At the front of a small servo motor, the end turns of the winding face three steel screw heads, and a barrier has to lie on the wires there. Seen from the shaft axis the end turns cover radii 19.3 to 30.3 mm; the heads, 5.7 mm across, sit on radius 22.5 mm and end 2.3 mm in front of the wires. The rotor, 34 mm in diameter, must pass through the middle during assembly, and the housing bore is 65 mm. The winding runs from a 120 V amplifier at an estimated 105 °C, with a cut-out at 130 °C, and is tied with cord and varnished afterwards. Yearly need: 1,500.

Only 2.3 mm separates earthed screws from enamelled wire, so the barrier must be thin. A flat ring of 0.25 mm polyester film leaves about 2.1 mm clear and stands the 130 °C of the cut-out. It is cut on a steel-rule die, which is tooling enough for 1,500 simple rings.

The ring is 60.6 mm outside and 38.6 mm inside, the same as the end turns. It therefore covers every wire that faces forward, including the whole circle of screw heads, which reaches from radius 19.65 to 25.35 mm. The bore clears the passing rotor by 2.3 mm all round, and the outside stays 2.2 mm from the housing. It needs no holes or tabs, because the cord that ties the end turns also holds the ring, and varnish bonds it.

The part in build123d (millimetres):

```python
"""End insulator. It covers the front end turns, which face three steel screw heads."""

from build123d import *

LINER_T = 0.25
TIER_FROM = 19.3
TIER_T = 3.5
TIERS = {phase: TIER_FROM + (2 - k) * (TIER_T + LINER_T) for k, phase in enumerate("UVW")}  # inner radius of each phase's end turns
TIER_TO = TIERS["U"] + TIER_T


def annulus(outside, bore, z=0):
    with BuildSketch(Plane.XY.offset(z)) as sketch:
        Circle(outside / 2)
        Circle(bore / 2, mode=Mode.SUBTRACT)
    return sketch.sketch


INSULATOR = (2 * TIER_TO, 2 * TIER_FROM, LINER_T)  # outside, bore, thickness


def make_ring(outside, bore, height):
    with BuildPart() as ring:
        extrude(annulus(outside, bore), height)
    return ring.part


result = make_ring(*INSULATOR)
```
